- Closes the gear room in the side of a robot's wrist and holds its oil.
- Datum: the gasket's outer face on the tilt axis; x toward the tool, z across; mm.
- Housing rim: 14 wide, inside an outline of radius 119 about the datum and 88 about x -325, 124 high each way at x -172.
- M6 threads in the rim: (97, ±56), (0, ±112), (-170, ±116), (-275, ±95.5), (-391, ±46.5).
- Shaft ends and screw heads stand 7 beyond the gasket: one 60 across at (-170, 23), one 13 across at (-280, 0). Gears stand 2 beyond it.
- Oil is filled with this side turned up and drained with it down, through M12 plugs with sealing washers.
- No outside load but knocks. Oil must not drip on the work below.
- 600 a year.

The shaft ends stand 7 mm proud, so a flat plate will not do. I cast a shallow dish in A356, 532 x 248 mm. Aluminium is light at the end of a long arm, and a sand pattern suits 600 a year. The sides of the crown slope at 20°, so it leaves the sand easily.

The recess is 10 mm deep, which leaves 3 mm over the shafts, under a 7 mm wall. The rim is 8 mm thick, milled flat for the gasket and spot-faced to 7 mm under ten screws.

Two M12 threads for oil plugs lie on the centre line at x -110 and -345, far enough apart for one to fill while the other lets out air. The wall alone is too thin for them, so bosses inside lengthen the thread to 12 mm.

With this side down the bosses stand 6 mm above the recess's floor. Whole ones would hold back about half a litre of oil, which would spill when the cover is taken off. So the boss at x -345 has a slot from its thread to its outside and down to that floor. The slot is cast, 5.5 mm wide at the floor and wider toward the boss's end, so that it leaves the sand; the thread stays whole in the 6 mm of wall below, and the washer still seals. With this side up, though, the slot lets out the air that whole bosses would trap above the oil, and a room filled to the brim presses oil past its seals as it warms. So filling must stop when the oil reaches the bosses' ends, 12 mm down the holes; that leaves about half a litre of air.

The part in build123d (millimetres):

```python
"""Wrist cover. z = 0 is the gasket's outer face, and z points out of the wrist; y here is the brief's z."""

import math
from functools import cache
from typing import NamedTuple
from build123d import *

DRAFT = 1.5
PITCH = {3: 0.5, 4: 0.7, 5: 0.8, 6: 1, 8: 1.25, 10: 1.5, 12: 1.75, 16: 2, 20: 2.5, 24: 3, 30: 2}  # M30 is a fine thread
CLEAR = {3: 3.4, 4: 4.5, 5: 5.5, 6: 6.6, 8: 9, 10: 11, 12: 13.5, 16: 17.5}
CENTRE = (0, 0)


def polar(r, angle, centre=CENTRE):
    return centre[0] + r * math.cos(math.radians(angle)), centre[1] + r * math.sin(math.radians(angle))


WRIST_BELLY = -172
WRIST_SIDE = [(0, 0, 119), (WRIST_BELLY, 4, 120), (-325, 0, 88), (WRIST_BELLY, -4, 120)]
WRIST_SCREWS = [(x, s * z) for x, z in (polar(112, 30), (0, 112), (-170, 116), (-275, 95.5), polar(81, 145, (-325, 0))) for s in (1, -1)]


def spot(axis, level, u, v):
    """The point at a level along an axis; u and v are the other two coordinates, in the order x, y, z."""
    return Vector({"X": (level, u, v), "Y": (u, level, v), "Z": (u, v, level)}[axis[-1]])


def heading(way):
    return spot(way, -1 if way[0] == "-" else 1, 0, 0)


def face_at(way, level, place=CENTRE):
    return Plane(spot(way, level, *place), x_dir=spot(way, 0, 1, 0), z_dir=heading(way))


def arcs_of(outline, inset=0.0):
    """Each circle of an outline as (centre, radius, first angle, sweep)."""
    normals = []
    for (u0, v0, r0), (u1, v1, r1) in zip(outline, [*outline[1:], outline[0]]):
        normals.append(math.degrees(math.atan2(v1 - v0, u1 - u0) - math.acos((r0 - r1) / math.hypot(u1 - u0, v1 - v0))))
    return [((u, v), r - inset, a, (b - a) % 360 - 360 * (r < 0)) for (u, v, r), a, b in zip(outline, [normals[-1], *normals], normals)]


def sketch_of(axis, level, outline, inset=0.0):
    if len(outline) == 1:
        return Face(Wire.make_circle(outline[0][2] - inset, face_at(axis, level, outline[0][:2])))
    arcs = [[spot(axis, level, *polar(r, a + sweep * t, c)) for t in (0, 0.5, 1)] for c, r, a, sweep in arcs_of(outline, inset)]
    return Face(Wire([e for arc, after in zip(arcs, [*arcs[1:], arcs[0]]) for e in (Edge.make_three_point_arc(*arc), Edge.make_line(arc[2], after[0]))]))


def edges_at(shape, axis, level):
    way = heading(axis[-1])
    return [e for e in shape.edges() if all(abs((e @ t).dot(way) - level) < 1e-4 for t in (0, 0.3, 0.6))]


def pad(axis, outline, low, high, widest=None, draft=DRAFT, rounds=(0, 0), inset=0.0):
    """An outline drawn from its widest level to both ends with draft, its end edges rounded."""
    widest = low if widest is None else widest
    below, above = draft if isinstance(draft, tuple) else (draft, draft)
    levels = sorted({low, high, min(max(widest, low), high)})
    with BuildPart() as part:
        loft([sketch_of(axis, z, outline, inset + abs(z - widest) * math.tan(math.radians(below if z < widest else above))) for z in levels], ruled=True)
        for level, r in zip((low, high), rounds):
            if r:
                fillet(edges_at(part.part, axis, level), r)
    return part.solid()


def spun(axis, profile, place=CENTRE):
    """A revolved profile of (radius, level) or (radius, level, corner radius)."""
    with BuildPart() as part:
        with BuildSketch(Plane.XZ) as section:
            with BuildLine():
                Polyline(*(p[:2] for p in profile), close=True)
            make_face()
            for r, z, corner in (p for p in profile if len(p) > 2):
                fillet(section.vertices().sort_by_distance((r, z, 0))[0], corner)
        revolve(axis=Axis.Z)
    return part.solid().transform_shape(face_at(axis, 0, place).reverse_transform)


class Holes(NamedTuple):
    """Holes from a level. kind: drill, tap or ream. sink: diameter and height of the counterbore or spot face above that level."""

    way: str
    level: float
    places: list
    d: float
    depth: float
    kind: str = "drill"
    sink: tuple | None = None
    above: float = 0.5

    def solids(self):
        steps = [(self.d, -self.depth, self.above)]
        if self.sink:
            steps = [(self.d, -self.depth, 0), (self.sink[0], 0, self.sink[1])]
        if self.kind == "tap":
            steps = [(tap_drill(self.d), -self.depth - 2 * PITCH[self.d], -self.depth), *steps]
        hole = spun("Z", [(0, steps[0][1]), *((d / 2, z) for d, *ends in steps for z in ends), (0, steps[-1][2])])
        return [face_at(self.way, self.level, place) * hole for place in self.places]


def tap_drill(d):
    return math.ceil((d - PITCH[d]) * 10 - 0.01) / 10


def cutters(features):
    return [solid for feature in features for solid in feature.solids()]


@cache
def wrist_cover_outside():
    with BuildPart() as part:
        add(pad("Z", WRIST_SIDE, 0, 8, draft=3))
        add(pad("Z", WRIST_SIDE, 4, 17, draft=20, rounds=(0, 6), inset=13))
        add(pad("Z", [(0, 0, 84)], 14, 20, draft=30, rounds=(0, 2)))
    return part.solid()


def wrist_cover_rooms():
    bosses = [pad("Z", [(*place, 15)], 4, 11, 11, 10) for place in WRIST_PLUGS.places]
    x, y = WRIST_PLUGS.places[1]
    bosses[1] = bosses[1].cut(pad("Z", [(x, y, 4), (x - 20, y, 4)], 3, 12, draft=10)).solid()  # the last oil drains through this slot
    return pad("Z", WRIST_SIDE, -8, 10, draft=15, rounds=(0, 4), inset=17).cut(*bosses).solids()


WRIST_PLUGS = Holes("+Z", 16, [(-110, 0), (-345, 0)], 12, 16, "tap", (19, 3))
WRIST_COVER_CUTS = [Holes("+Z", 7, WRIST_SCREWS, CLEAR[6], 11, sink=(11, 3)), WRIST_PLUGS]
outside = wrist_cover_outside()
rooms = wrist_cover_rooms()
cuts = WRIST_COVER_CUTS

with BuildPart() as part:
    add(outside)
    if rooms:
        add(rooms, mode=Mode.SUBTRACT)
    add(cutters(cuts), mode=Mode.SUBTRACT)

result = part.part
```
